This is the long member of a robot's upper arm, between the shoulder's and the elbow's end fittings.

- The fittings' collars face each other 504 mm apart. From each, a sleeve 103.7 mm across and 30 mm long reaches inward, to be bonded inside this part.
- Each sleeve takes two 4 mm cross pins on opposite sides, 15 mm from its collar and in one plane at both ends.
- A jig fixes the distance and alignment of the fittings while the glue sets, so nothing may press on the collars.
- The collars are 116 mm across; stay within that.
- Holding a load, the bending moment falls from about 300 N m at the shoulder to 180 N m at the elbow. The peak is 450 N m. The ends should tilt by less than 2 mrad to each other.
- The arm carries this weight, so keep it low.
- Cables run inside; the outside is wiped daily.
- One per robot, 100 a year.

Tilt and weight decide, not strength. Drawn 6061-T6 tube, 110 mm outside with a 3 mm wall, has a second moment of 1.44 million mm⁴. With a mean of 240 N m over 504 mm it tilts by 240,000 × 504 / (69,000 × 1.44 million) = 1.2 mrad. It weighs 1.4 kg. The peak moment gives 17 MPa, low enough to ignore the pin holes.

The bore is 104 mm, which leaves 0.15 mm round each sleeve for glue. The outside lies 3 mm inside the collars.

It needs sawing, drilling and paint, and at times boring. The bore of drawn tube can vary by more than the glue's gap, so a 103.9 mm plug is tried 30 mm deep in each end, and an end that refuses it is bored to 104 mm over that depth. I cut it to 502 mm, so each end stands 1 mm clear of its collar and a cut that is slightly out of square does no harm. Left open, these gaps would collect dirt, so they are filled with glue, level with the tube's outside. The four cross holes are 4.3 mm, wider than the pins. The pins can then go into the fittings wherever the jig has set them, and the glue fills the rest.

CAD program (FreeCAD, mm):

```python
"""Upper arm tube."""

import FreeCAD as App
import Part
from FreeCAD import Vector

UPPER_ARM = 690
LARGE_BRANCH, MEDIUM_BRANCH = 89, 73  # axis to the branch's face
UPPER_TUBE = (55, 3)
ROOT_COLLAR = 20
END_COLLAR = 4
SLEEVE = 30
CROSS_PIN_AT, CROSS_PIN_HOLE, TUBE_GAP = SLEEVE / 2, 4.3, 1
UPPER_TUBE_LENGTH = UPPER_ARM - LARGE_BRANCH - ROOT_COLLAR - MEDIUM_BRANCH - END_COLLAR


def link_tube(size, length):
    """length: from collar to collar."""
    radius, wall = size
    base = Vector(0, 0, TUBE_GAP)
    height = length - 2 * TUBE_GAP
    tube = Part.makeCylinder(radius, height, base).cut(Part.makeCylinder(radius - wall, height, base))
    for z in (CROSS_PIN_AT, length - CROSS_PIN_AT):
        pin_hole = Part.makeCylinder(CROSS_PIN_HOLE / 2, 2 * radius + 2, Vector(-radius - 1, 0, z), Vector(1, 0, 0))
        tube = tube.cut(pin_hole)
    return tube


result = link_tube(UPPER_TUBE, UPPER_TUBE_LENGTH)
Part.show(result)
```
